Background: the front fork of a child's balance bike swings on a steel rod inside a fixed head tube. One bearing sits in each end of the tube.

Requirements, measured from the tube's end face:
- Tube: 12.0 mm bore, 15 mm outside, 122 mm long.
- Rod: 10 mm, zinc plated, turning 26 degrees each way by hand. It should run with 0.1 to 0.3 mm of play.
- The fork's two end walls stand 127 mm apart and rub on the bearings' outer ends; leave about 1 mm of end play in total.
- Radial load up to 3 kN when the bike hits a kerb; along the axis, the rider's share on the front wheel, under 100 N.
- Rain and grit, no greasing.
- 40,000 a year.

The movement is slow and small, so a plain bearing is enough. Acetal runs dry on steel and does not rust; injection moulding suits the number.

The barrel is 10 mm long: 3,000 N over 10 x 10 mm is 30 MPa, provided that the rod bears on all of it. Half the length would double that, to about what acetal yields at. A 2 mm flange as wide as the tube carries the axial load. Two flanges and the tube make 126 mm, which leaves 1 mm of end play between the walls.

The barrel is 12.1 mm across for a press fit and has a chamfer to start it. Pressing closes the bore by about 0.1 mm, so it is moulded at 10.3 and runs with 0.2 mm of play. Past the flange, the bore is parallel over all 10 mm, which gives the 30 MPa above. If it opened at 0.6 degrees beyond the first 3 mm, to let the core pull out more easily, the bush would be too weak for the kerb: the rod would bear on those 3 mm alone, and 3,000 N over 10 x 3 mm is 100 MPa, where acetal yields at about 65. Acetal is slippery enough for so short a bore to be pushed off a polished core without draft.

The part in CadQuery (millimetres):

```python
"""Head bush."""

import cadquery as cq

TUBE_D = 15
TUBE_BORE = 12
BUSH_L, BUSH_FLANGE, BUSH_PLAY, BUSH_TIGHT = 10, 2, 0.3, 0.1  # pressing in takes 0.1 of the play
ROD_D = 10

bore, barrel = (ROD_D + BUSH_PLAY) / 2, (TUBE_BORE + BUSH_TIGHT) / 2  # no draft in the bore: the rod bears on all of BUSH_L
bush = (
    cq.Workplane("XZ")
    .polyline([
        (bore + 0.4, -BUSH_FLANGE), (TUBE_D / 2, -BUSH_FLANGE), (TUBE_D / 2, 0), (barrel, 0), (barrel, BUSH_L - 0.7),
        (barrel - 0.25, BUSH_L), (bore, BUSH_L), (bore, 0),
    ])
    .close()
    .revolve(360, (0, 0, 0), (0, 1, 0))
)

result = bush
```
